A vertical arm drops until a striker plate meets a damper. This part clamps the striker to the arm's guide rail, at any height the setter wants.

Datum: the face on which the rail lies, and the rail's centre line.

- Rail: top at 12.5 mm; a head 15 mm wide and 5 mm high with ball tracks that must not be touched; below it a waist 12 mm wide, down to 3 mm from the datum.
- Striker: 5 mm thick, flat against this part 18 mm to one side of the centre line, with two 5.5 mm holes 18 mm apart along the rail and 16.5 mm above the datum.
- At full depth the part passes under a plate 24 mm above the datum.
- A cylinder stands 28 mm from the centre line on the side away from the striker. Tools reach only the striker's side.
- Load: 610 N along the rail at each stroke, from a damper whose axis lies 42 mm from the centre line on the striker's side and 18 mm below the datum.
- 400 a year.

The grip has to come from the waist, since the head carries the ball tracks. The part is a block with a pocket that clears the head by 0.3 mm on each side, and two jaws that close on the waist. A 3 mm slit above the rail leaves a 3 mm hinge.

Two M5 screws from the open side hold the striker and close the jaws. Their threads are in the far half, so nothing is needed on the cylinder's side. The screws act 5 mm from the hinge and the jaws 16 mm. At 5 kN each, the jaws press with 10 x 5/16 = 3.1 kN. At a friction of 0.15 on two faces that holds 940 N, enough for 610 N in line with the jaws.

But the damper pushes 23.5 mm below the middle of the jaws and tips the block with 14.3 N m. The block's lower end then bears on the rail's top, 16 mm from the jaws' middle, with 14.3/0.016 = 890 N, and the jaws' friction must hold as much across the rail. With the 610 N along it, that makes 1080 N. So 5 kN is too little: the block would tip and its jaws would catch the ball tracks. The screws must be of class 12.9 and tightened to 9 kN each, about 8 N m, while the block is pushed down on the rail. The jaws then press with 18 x 5/16 = 5.6 kN and hold 1690 N. The 42 mm to the side only shifts their pressure 2.3 mm along the rail. The hinge carries 12.4 kN on 96 mm2, or 130 MPa.

The block is 36 mm wide, 32 mm long and reaches 23 mm above the datum, so it passes the plate by 1 mm. It is milled from 6061-T6 from the rail's side, in passes along the rail: an end mill opens the gap between the jaws, a T-slot cutter the pocket, and a 3 mm saw the slit. From one end the slit would need a 3 mm cutter 32 mm deep, and the pocket's corners are square.

The model, in CadQuery:

```python
"""Depth stop. The datum face is x = -12 (BEAM_FRONT), and above it is toward -x. The rail's centre line runs along z at y = 0; the striker is on the -y side."""

import cadquery as cq

CLEAR = {3: 3.4, 4: 4.5, 5: 5.5, 6: 6.6, 8: 9, 10: 11}
SLIT = 3
BEAM_FRONT = -12
RAIL_W = 15
RAIL_H = 12.5
RAIL_HEAD = 5
RAIL_WAIST = 12
STOP_Z = 534
STOP_H = 32
STOP_W = 36
STOP_DEPTH = 19.5
STOP_FRONT, STOP_HINGE, JAW_PLAY, HEAD_ROOM = BEAM_FRONT - RAIL_H - 10.5, 3, 0.04, 0.3  # the depth stop's slit and jaws
STOP_SCREWS = [(STOP_FRONT + 6.5, STOP_Z + z) for z in (7, STOP_H - 7)]


def block(x0, x1, width):
    """A box between two values of x, centred on the rail, over the stop's full height."""
    return (
        cq.Workplane("XY", origin=(x0, 0, STOP_Z))
        .box(x1 - x0, width, STOP_H, centered=(False, True, False))
    )


def make_depth_stop():
    """A slit clamp. Its jaws grip the rail's waist and stand clear of the ball tracks; its two screws come from the open side and hold the striker too."""
    top, back = BEAM_FRONT - RAIL_H, STOP_FRONT + STOP_DEPTH
    return (
        block(STOP_FRONT, back, STOP_W)
        .edges("|Z").fillet(1.5)
        .cut(block(top - 0.1, back, RAIL_WAIST + JAW_PLAY))
        .cut(block(top - 0.1, top + RAIL_HEAD + 0.1, RAIL_W + 2 * HEAD_ROOM))
        .cut(block(STOP_FRONT + STOP_HINGE, top, SLIT))
        .copyWorkplane(cq.Workplane("XZ", origin=(0, -STOP_W / 2, 0)))
        .pushPoints(STOP_SCREWS)
        .cboreHole(5, CLEAR[5], STOP_W / 2)
    )


result = make_depth_stop()
```
